Outside the case of a button-pressing robot, this piece carries the press from a moving lug to a finger that the user can change. Datum: the case's front face, the lug's underside and its centre plane, in mm; forward is positive.
- Lug: 3.6 wide, 4 high, ending 4.4 forward. A 1.4 x 5 countersunk screw enters it from below at 1.8.
- The case has a vertical channel 7.6 wide and 0.9 deep. Nothing in it may hang lower than 1.7 below the datum.
- Finger: axis at 7.6. Its head slides in sideways and is a dovetail 4.5 wide at the top, 3.2 at the bottom, 1.7 high and 6.4 long. The seat above it is at -7.0.
- The head's top edges are rounded by 0.25. Each flank has a notch 0.9 wide and up to 0.3 deep, 2.2 from the middle. The head must click in, and come out by hand.
- The finger pushes up with up to 20 N.
- Quantity: 100,000 a year. Use: dry rooms.

An inverted L does the job: a bridge 7.8 mm high over the lug, and a block 6.8 mm deep that hangs down to the finger. At 7 mm wide it runs in the channel with 0.3 mm a side.

The press pushes the arm up, so the floor of the lug's socket bears on the lug's underside. The screw pulls the same two faces together, and the socket's play is all at the top and sides. Where the lug ends, the bridge bends with 20 x 3.2 / 65, about 1 MPa, so ABS is ample.

A solid block would sink as it cools. A recess in each side leaves a 1.4 mm web between front and rear walls of about 1.6 mm.

For the click, slits free part of the slot's rear wall as a leaf 2.3 mm wide and 1.1 mm thick. Its nib has 50° ramps both ways, so the finger also comes out by hand.

The mould parts down the middle. One slide forms the socket; one from below forms screw hole, slits and the nib's ramps. Only the slit straight above the nib, which that slide could not pass, is formed by the mould half on the leaf's side.

The part in FreeCAD (millimetres):

```python
"""Arm. Forward is -x: the case's front face is at x = -16, the lug's underside at z = 1.6, its centre plane at y = 0."""

import math

import FreeCAD as App
import Part
from FreeCAD import Vector

SEAM_X = -14  # between front panel and shell
DRAFT = 0.5  # on deep walls along a mould's pull
LEAD_IN = 0.3  # chamfers that guide a piece home
PLAY = 0.1  # a side, between moulded pieces
ARM_FRONT = -27
ARM_BLOCK = 6.8
ARM_W = 7
ARM_TOP = 8
ARM_BOTTOM = -7.2
ARM_R = 0.7
BRIDGE_BOTTOM = 0.2
RECESS = (3.5, 7.8)  # (x, z)
RECESS_Z = 0.9
RECESS_WEB = 1.4
FINGER_X = ARM_FRONT + ARM_BLOCK / 2
DOVETAIL = (4.6, 3.2, 1.8)  # root, mouth, depth
LEAF_X = FINGER_X + DOVETAIL[0] / 2  # front of the detent's spring
LEAF_W = 2.3
LEAF_SLIT = 1
DETENT = (1.2, 0.45, 50)  # the leaf's nib: wide, high, angle of the ramps; the notch is as much of it as reaches into the head
DETENT_Y = 2.2
ARM_SCREW_X = -17.8
CHANNEL_X = -15.1  # floor of the arm's channel in the panel
ARM_ROOT = CHANNEL_X - 0.25
SLIDE_PLAY = 0.1
FLANGE_X = (SEAM_X + SLIDE_PLAY, SEAM_X + SLIDE_PLAY + 1)
LUG = (3.6, 4)
LUG_Z = 3.6
LUG_END = -20.4
LUG_R = 0.5  # of its long edges
SMALL_SCREW = (1.4, 5, 2.6)  # thread, length, countersunk head
CLEARANCE = 0.4  # on the diameter of a screw

X_AXIS = Vector(1, 0, 0)
Y_AXIS = Vector(0, 1, 0)


def rectangle(width, height):
    """The corners of a rectangle about the origin."""
    x, y = width / 2, height / 2
    return [(-x, -y), (x, -y), (x, y), (-x, y)]


def rounded(points, radii, inset=0.0):
    """A closed wire in XY through anticlockwise corners, each with its radius, moved inwards by the inset."""
    corners = [Vector(x, y, 0) for x, y in points]
    bends = []
    for i, corner in enumerate(corners):
        u = (corner - corners[i - 1]).normalize()
        v = (corners[(i + 1) % len(corners)] - corner).normalize()
        dot = u.dot(v)
        turn = u.cross(v).z
        p = corner + Vector(-u.y - v.y, u.x + v.x, 0) * (inset / (1 + dot))
        if not radii[i]:
            bends.append((p,))
            continue
        r = radii[i] - math.copysign(inset, turn)
        reach = r * abs(turn) / (1 + dot)
        middle = p + (v - u).normalize() * (r / math.sqrt((1 + dot) / 2) - r)
        bends.append((p - u * reach, middle, p + v * reach))
    edges = []
    for i, bend in enumerate(bends):
        edges.append(Part.LineSegment(bends[i - 1][-1], bend[0]).toShape())
        if len(bend) == 3:
            edges.append(Part.Arc(*bend).toShape())
    return Part.Wire(edges)


def tapered(points, radii, height, taper):
    """A drafted prism that narrows upwards from z = 0."""
    base = rounded(points, radii)
    top = rounded(points, radii, height * math.tan(math.radians(taper)))
    top.translate(Vector(0, 0, height))
    return Part.makeLoft([base, top], True, True)


def dovetail(gap=0.0):
    """The section in (x, z) that holds the finger, about the finger's axis; its root lies that gap under z = 0."""
    root, mouth, depth = DOVETAIL
    half = (root - (root - mouth) * gap / depth) / 2
    points = [(-mouth / 2, -depth), (mouth / 2, -depth), (half, -gap), (-half, -gap)]
    section = Part.Face(rounded(points, [0, 0, 0.25, 0.25]))
    section.rotate(Vector(), X_AXIS, 90)
    return section


def countersunk(size, depth):
    """The hole for a screw's head and shank, up from z = 0; the head lies a little under the face."""
    d, _, head = size
    shank = Part.makeCylinder((d + CLEARANCE) / 2, depth)
    return shank.fuse(Part.makeCone(head / 2 + PLAY, d / 2, (head - d) / 2 + PLAY))


def lug(more=0.0):
    """The slider's lug, and with more added at the top and sides the arm's socket for it."""
    section = rectangle(LUG[1] + 2 * more, LUG[0] + 2 * more)
    peg = tapered(section, [LUG_R] * 4, FLANGE_X[0] - LUG_END, DRAFT)
    peg.rotate(Vector(), Y_AXIS, -90)
    peg.translate(Vector(FLANGE_X[0], 0, LUG_Z + more))
    return peg


ROOF_Z = ARM_BOTTOM + DOVETAIL[2]  # of the finger's slot


def arm_screw_hole():
    """From below, for the screw that draws the arm on to the lug."""
    hole = countersunk(SMALL_SCREW, LUG_Z - BRIDGE_BOTTOM)
    hole.translate(Vector(ARM_SCREW_X, 0, BRIDGE_BOTTOM))
    return hole


def leaf_slit():
    """From below, before and beside the leaf: the far end of the slot's rear wall, which hangs from the bridge as a spring."""
    rear, edge = ARM_FRONT + ARM_BLOCK + LEAF_SLIT, ARM_W / 2 - LEAF_W
    points = [
        (LEAF_X - LEAF_SLIT, edge - LEAF_SLIT),
        (rear, edge - LEAF_SLIT),
        (rear, edge),
        (LEAF_X, edge),
        (LEAF_X, ARM_W),
        (LEAF_X - LEAF_SLIT, ARM_W),
    ]
    # The leaf's corner starts all but sharp and gets rounder with the draft
    slit = tapered(points, [0, 0, 0, 0.002, 0, 0], BRIDGE_BOTTOM - ARM_BOTTOM, DRAFT)
    slit.translate(Vector(0, 0, ARM_BOTTOM))
    return slit


def detent():
    """The plan of nib and notch, about the finger's axis. The head bends the leaf by 0.3 and comes free at about 4 N."""
    wide, high, angle = DETENT
    x = DOVETAIL[0] / 2
    base = wide / 2
    tip = base - high / math.tan(math.radians(angle))
    return Part.Face(Part.makePolygon([
        Vector(x, DETENT_Y - base, 0),
        Vector(x, DETENT_Y + base, 0),
        Vector(x - high, DETENT_Y + tip, 0),
        Vector(x - high, DETENT_Y - tip, 0),
        Vector(x, DETENT_Y - base, 0),
    ]))


block = ARM_FRONT + ARM_BLOCK
side = [
    (ARM_FRONT, ARM_BOTTOM),
    (block, ARM_BOTTOM),
    (block, BRIDGE_BOTTOM),
    (ARM_ROOT, BRIDGE_BOTTOM),
    (ARM_ROOT, ARM_TOP),
    (ARM_FRONT, ARM_TOP),
]
half = tapered(side, [ARM_R + 0.1] * 6, ARM_W / 2, DRAFT)
half.rotate(Vector(), X_AXIS, 90)
half = half.makeFillet(ARM_R, [e for e in half.Edges if e.CenterOfMass.y < -ARM_W / 2 + 0.01])

recess = tapered(rectangle(*RECESS), [0.6] * 4, (ARM_W - RECESS_WEB) / 2, 1)
recess.rotate(Vector(), X_AXIS, -90)
recess.translate(Vector(FINGER_X, -ARM_W / 2, RECESS_Z))
half = half.cut(recess)
arm = half.fuse(half.mirror(Vector(), Y_AXIS)).removeSplitter()

# Dovetail slot for the finger, with its lips broken
through = Vector(0, 2 * ARM_W, 0)
slot = dovetail().translated(Vector(FINGER_X, -ARM_W, ROOF_Z)).extrude(through)
lip = DOVETAIL[1] / 2 + 0.4
lips = Part.Face(Part.makePolygon([
    Vector(FINGER_X - lip, -ARM_W, ARM_BOTTOM),
    Vector(FINGER_X + lip, -ARM_W, ARM_BOTTOM),
    Vector(FINGER_X + lip - 0.5, -ARM_W, ARM_BOTTOM + 0.5),
    Vector(FINGER_X - lip + 0.5, -ARM_W, ARM_BOTTOM + 0.5),
    Vector(FINGER_X - lip, -ARM_W, ARM_BOTTOM),
])).extrude(through)
arm = arm.cut(slot.fuse(lips).removeSplitter())
arm = arm.cut([lug(PLAY), arm_screw_hole(), leaf_slit()])

# The leaf's nib clicks into the finger's head
nib = detent().translated(Vector(FINGER_X, 0, ROOF_Z)).extrude(Vector(0, 0, LEAD_IN - DOVETAIL[2]))

result = arm.fuse(nib).removeSplitter()
Part.show(result)
```
